A toy car gets its current from two thin plates, magnesium and carbon, in salt water. Design the open vessel that holds them. The child must see inside and lift it out by hand.

Datum: middle of the underside, z up.
- It stands on the edges of two upright boards, 2.5 mm thick, 20 mm apart inside. Their notches are 25.5 mm wide at z = 0 and 33 mm at z = 31.5.
- Above them it passes a 38.5 mm hole in a deck, z = 31.5 to 34.
- The plates are 16 mm wide and 0.5 thick. They lean on opposite walls, with the lowest edge at z = 27.5 and the highest at z = 54.
- Spring clips pinch each plate to the wall. The lower clip's nose is at z = 47 and must stay dry when level.

One fill is at most 50 ml, and a 15° tilt must not spill it. 50,000 a year.

Salt water, a clear view and a thin wall that a clip can span all point to clear PP, injection moulded with a 0.8 mm wall.

The base is 31 mm across. Its flat part, about 28 mm, covers both boards' edges, which lie 20 to 25 mm apart. The wall leans out by 5.5 degrees. This follows the notches, frees the cup from its mould and lets it lift out. At the deck's top it is 37.5 mm across, 0.5 mm clear of the hole all round.

Filled to z = 44.5, it holds 39 ml and leaves the lower clip 2.5 mm above the surface. At 56 mm high, the rim is 11.5 mm above the water. A 15° tilt raises the edge by 19 x tan 15° = 5 mm, so nothing spills, though the lower clip can then get wet. The highest plate ends 2 mm below the rim.

A bead 44 mm across and 1.2 mm high stiffens the rim and gives fingers a hold. Its lower edge and the cup's mouth are rounded.

The part in CadQuery (millimetres):

```python
"""Cup."""

from functools import cache
from math import cos, radians, tan
import cadquery as cq

SIDE_H = 47
CLEARANCE = 12  # floor to the frame's lower edge
NOTCH_DEPTH = 31.5
DECK_Z = CLEARANCE + SIDE_H
DRAFT = 1
CUP_H, CUP_BASE_D, CUP_TAPER, CUP_BASE_R = 56, 31, 5.5, 1.5
CUP_RIM_D, CUP_RIM_H, LIP_R = 44, 1.2, 0.6
CUP_WALL = 0.8
CUP_Z = DECK_Z - NOTCH_DEPTH


def cup_radius(z):
    """Outside radius of the cup at height z above the floor."""
    return CUP_BASE_D / 2 + (z - CUP_Z) * tan(radians(CUP_TAPER))


def rings(body, z):
    """The circular edges of a piece about its axis at height z, the smallest first."""
    circles = body.edges("%CIRCLE").vals()
    return sorted((e for e in circles if abs(e.Center().z - z) < 0.001), key=lambda e: e.radius())


def boss(diameter, height):
    """A drafted boss on the XY plane."""
    top = diameter / 2 - height * tan(radians(DRAFT))
    return cq.Workplane(obj=cq.Solid.makeCone(diameter / 2, top, height))


def beaker(inset, height):
    """The cup's tapered body up to height, or with inset the room inside it."""
    taper = radians(CUP_TAPER)
    low, high = (cup_radius(CUP_Z + z) - inset / cos(taper) for z in (inset, height))
    body = cq.Workplane(obj=cq.Solid.makeCone(low, high, height - inset, cq.Vector(0, 0, inset)))
    return body.edges("<Z").fillet(CUP_BASE_R - inset)


@cache
def make_cup():
    rim = boss(CUP_RIM_D, CUP_RIM_H).rotate((0, 0, 0), (1, 0, 0), 180).translate((0, 0, CUP_H))
    cup = beaker(0, CUP_H).union(rim).cut(beaker(CUP_WALL, CUP_H))
    cup = cup.newObject([rings(cup, CUP_H - CUP_RIM_H)[-1], rings(cup, CUP_H)[0]]).fillet(LIP_R)
    return cup.newObject([rings(cup, CUP_H - CUP_RIM_H)[0]]).fillet(LIP_R / 2)


result = make_cup()
```
